This piece closes the rear of a servo motor's frame and carries four neighbours. Zero is its seat on the frame; plus is rearward.

- Frame: 67 H7 bore, outline 75 mm round with four flat sides, each 47 wide and 80 across, four M3 tie screws at radius 40, at 27.5° and every 90°, heads to the rear.
- Bearing, 32 × 10: from −3.2 to 6.8, clamped from the front by a plate on three M3 screws at radius 20 (60°, 180°, 300°).
- Brake magnet: seats at −3, register 63, three M3 at radius 28 (30°, 150°, 270°).
- Encoder base: seats at 11, pilot 27, three M3 at radius 20 (0°, 120°, 240°).
- Cover: 64 bore, stops at 11 and squeezes a gasket on a face at 8; three M3 at radius 28 (90°, 210°, 330°).

Loads: 87 N radial and 248 N rearward at the bearing, 2 N m from the brake. Bearing and encoder pilot run true within 0.02. Yearly need: 6000.

Twelve tapped holes and five round seats around one axis call for a casting that puts metal only where a screw or a seat needs it. I die cast it in A380 and turn both sides.

A 4 mm web joins a 39 mm hub to an outer rim, and each tapped hole has its own 6.5 mm boss. The bearing seat is 9.8 deep for a bearing of 10, so the bearing stands out by 0.2 and its plate clamps it instead of bottoming on the bracket. The shoulder behind it is 4.2 thick and takes the 248 N. The encoder's 27 mm pilot bore goes through that shoulder, on the bearing's own axis.

The tie screws lie right on the edge of the 80 mm ring. Four ears, 3 thick, therefore carry their heads, and the ring is notched 7 wide above them. The ears stay 0.2 inside the frame's flats.

The part in CadQuery (millimetres):

```python
"""Rear bracket."""

import math
import cadquery as cq

STOCK, SIDE_STOCK = 0.6, 0.5  # on the machined faces and diameters of castings
DRAFT, CORE_DRAFT, CAST_R = 1.5, 3, 1
LEAD = 0.5  # lead-in chamfers
SLIP = 0.03
M3 = 3
RELIEF_DEPTH = 4
REAR_BEARING = (12, 32, 10)  # 6201
FRAME_W, FRAME_D = 80, 75
FINS = 7
FIN_PITCH = 7.5
FIN_T = 2
SIDE_W = (FINS - 1) * FIN_PITCH + FIN_T
TIE_R = 40
TIE_ANGLE = 27.5
TIE_CLEAR = 3.6  # ISO 273 coarse
REAR_BORE = 67
RING_D, RING_T = 80, 8
EAR_W, EAR_T, EAR_R, EAR_INSET, NOTCH_D = 13, 3, 2.5, 0.2, 7
BRACKET_TOP, BRAKE_SEAT, BRAKE_PILOT = 11, -3, 1.5
BRACKET_HUB_D, SHOULDER_D, RIM_BORE, BOSS_D, BRACKET_WEB = 39, 27, 59, 6.5, 4
SEAT_LAND_D, TIE_LAND = 70, 9
HUB_SCREW_R, BASE_SCREW_ANGLE, RETAINER_ANGLE = 20, 0, 60
NIP = 0.2  # the rear bearing stands so far out of its seat, and the retainer clamps it
BEARING_SHOULDER = BRAKE_SEAT + REAR_BEARING[2] - NIP
MOUTH_D = 64
COVER_SCREW_R, COVER_SCREW_ANGLE = 28, 90
BRAKE_R = 28
REGISTER_D = 63
MOUNT_ANGLE = 30
SHAFT_CHAMFER = 0.3


def polar(r, angle):
    return r * math.cos(math.radians(angle)), r * math.sin(math.radians(angle))


def lean(height, angle):
    return height * math.tan(math.radians(angle))


def circle_of(r, count, first=0):
    return [polar(r, first + k * 360 / count) for k in range(count)]


def half_section(corners):
    """Half a section through the axis, from corners (r, z)."""
    return cq.Workplane("XZ").polyline(corners).close()


BRACKET_TAPS = [*circle_of(HUB_SCREW_R, 3, BASE_SCREW_ANGLE), *circle_of(HUB_SCREW_R, 3, RETAINER_ANGLE),
                *circle_of(BRAKE_R, 3, MOUNT_ANGLE), *circle_of(COVER_SCREW_R, 3, COVER_SCREW_ANGLE)]


def ear_blank():
    """One drafted ear, outside the frame's diameter."""
    height = EAR_T + STOCK
    base = cq.Workplane("XY", origin=(0, 0, -STOCK))
    length = SIDE_W / 2 + EAR_R
    return (
        base.center(FRAME_W / 2 - EAR_INSET - EAR_W / 2, SIDE_W / 2 - length / 2)
        .sketch().rect(EAR_W, length).vertices().fillet(EAR_R).finalize()
        .extrude(height, taper=DRAFT)
        .cut(cq.Workplane("XY", origin=(0, 0, -STOCK)).circle(FRAME_D / 2).extrude(height))
    )


def pocket_core():
    """The die's steel for a pocket in a casting, drafted and rounded at its floor."""
    side = TIE_LAND / 2
    inner, outer = (math.sqrt((d / 2) ** 2 - side ** 2) for d in (SEAT_LAND_D, FRAME_D))
    relief = (
        cq.Sketch()
        .segment((inner, side), (outer, side))
        .arc((outer, side), polar(FRAME_D / 2, 45), (side, outer))
        .segment((side, outer), (side, inner))
        .arc((side, inner), polar(SEAT_LAND_D / 2, 45), (inner, side))
        .assemble()
        .vertices().fillet(CAST_R)
    )
    return (
        cq.Workplane("XY", origin=(0, 0, -STOCK))
        .placeSketch(relief)
        .extrude(RELIEF_DEPTH + STOCK, taper=CORE_DRAFT)
        .faces(">Z").edges().fillet(STOCK)
    )


def bracket_casting():
    seat, nose, top, ring = BRAKE_SEAT - STOCK, BRAKE_SEAT - BRAKE_PILOT - STOCK, BRACKET_TOP + STOCK, RING_T + STOCK
    floor, shoulder = BRAKE_SEAT + BRACKET_WEB, BEARING_SHOULDER - STOCK
    bore, hole, recess = (d / 2 - SIDE_STOCK for d in (REAR_BEARING[1], SHOULDER_D, REGISTER_D))
    rim, spigot, slope = MOUTH_D / 2 + SIDE_STOCK, REAR_BORE / 2 + SIDE_STOCK, lean(top - floor, CORE_DRAFT)
    casting = half_section([
        (bore, seat), (bore - lean(shoulder - seat, CORE_DRAFT), shoulder), (hole, shoulder), (hole - lean(top - shoulder, CORE_DRAFT), top),
        (BRACKET_HUB_D / 2, top), (BRACKET_HUB_D / 2 + slope, floor), (RIM_BORE / 2 - slope, floor), (RIM_BORE / 2, top),
        (rim, top), (rim + lean(top - ring, CORE_DRAFT), ring), (RING_D / 2 - lean(ring + STOCK, DRAFT), ring), (RING_D / 2, -STOCK),
        (spigot + lean(-STOCK - nose, CORE_DRAFT), -STOCK), (spigot, nose), (recess, nose), (recess - lean(BRAKE_PILOT, CORE_DRAFT), seat),
    ]).revolve(360, (0, 0, 0), (0, 1, 0))

    boss = cq.Solid.makeCone(BOSS_D / 2 + slope, BOSS_D / 2, top - floor)
    bosses = cq.Workplane("XY", origin=(0, 0, floor)).pushPoints(BRACKET_TAPS).eachpoint(lambda loc: boss.moved(loc))
    casting = casting.union(bosses)
    casting = casting.faces("|Z").filter(lambda f: abs(f.Center().z - floor) < 1e-3).edges().fillet(CAST_R)

    ear, core = ear_blank(), pocket_core()
    for angle in (0, 90, 180, 270):
        casting = casting.union(ear.rotate((0, 0, 0), (0, 0, 1), angle))
    for angle in (0, 90, 180, 270):
        casting = casting.cut(core.rotate((0, 0, 0), (0, 0, 1), TIE_ANGLE + angle))

    notch = cq.Solid.makeCone(NOTCH_D / 2, NOTCH_D / 2 + lean(ring - EAR_T, CORE_DRAFT), ring - EAR_T)
    notches = (
        cq.Workplane("XY", origin=(0, 0, EAR_T))
        .pushPoints(circle_of(TIE_R, 4, TIE_ANGLE))
        .eachpoint(lambda loc: notch.moved(loc))
    )
    return casting.cut(notches)


BRACKET_NOSE = BRAKE_SEAT - BRAKE_PILOT
BRACKET_FRONT = [((REAR_BORE - SLIP) / 2 - LEAD, BRACKET_NOSE), ((REAR_BORE - SLIP) / 2, BRACKET_NOSE + LEAD), ((REAR_BORE - SLIP) / 2, 0)]
BRACKET_BORE = [
    (REGISTER_D / 2 + SHAFT_CHAMFER, BRACKET_NOSE), (REGISTER_D / 2, BRACKET_NOSE + SHAFT_CHAMFER), (REGISTER_D / 2, BRAKE_SEAT),
    (REAR_BEARING[1] / 2 + LEAD, BRAKE_SEAT), (REAR_BEARING[1] / 2, BRAKE_SEAT + LEAD), (REAR_BEARING[1] / 2, BEARING_SHOULDER),
    (SHOULDER_D / 2, BEARING_SHOULDER), (SHOULDER_D / 2, BRACKET_TOP),
]
BRACKET_BACK = [(MOUTH_D / 2 - SLIP - LEAD, BRACKET_TOP), (MOUTH_D / 2 - SLIP, BRACKET_TOP - LEAD), (MOUTH_D / 2 - SLIP, RING_T),
                (RING_D / 2 - 2 * LEAD, RING_T), (RING_D / 2, RING_T - 2 * LEAD)]

machined = half_section(
    [*BRACKET_FRONT, (RING_D, 0), (RING_D, RING_T - 2 * LEAD), *BRACKET_BACK[::-1], *BRACKET_BORE[::-1]]
).revolve(360, (0, 0, 0), (0, 1, 0))

drilling = cq.Workplane("XY", origin=(0, 0, BRACKET_TOP))
bracket = (
    bracket_casting()
    .intersect(machined)
    .copyWorkplane(drilling).pushPoints(BRACKET_TAPS).hole(M3)
    .copyWorkplane(drilling).pushPoints(circle_of(TIE_R, 4, TIE_ANGLE)).hole(TIE_CLEAR)
)

result = bracket
```
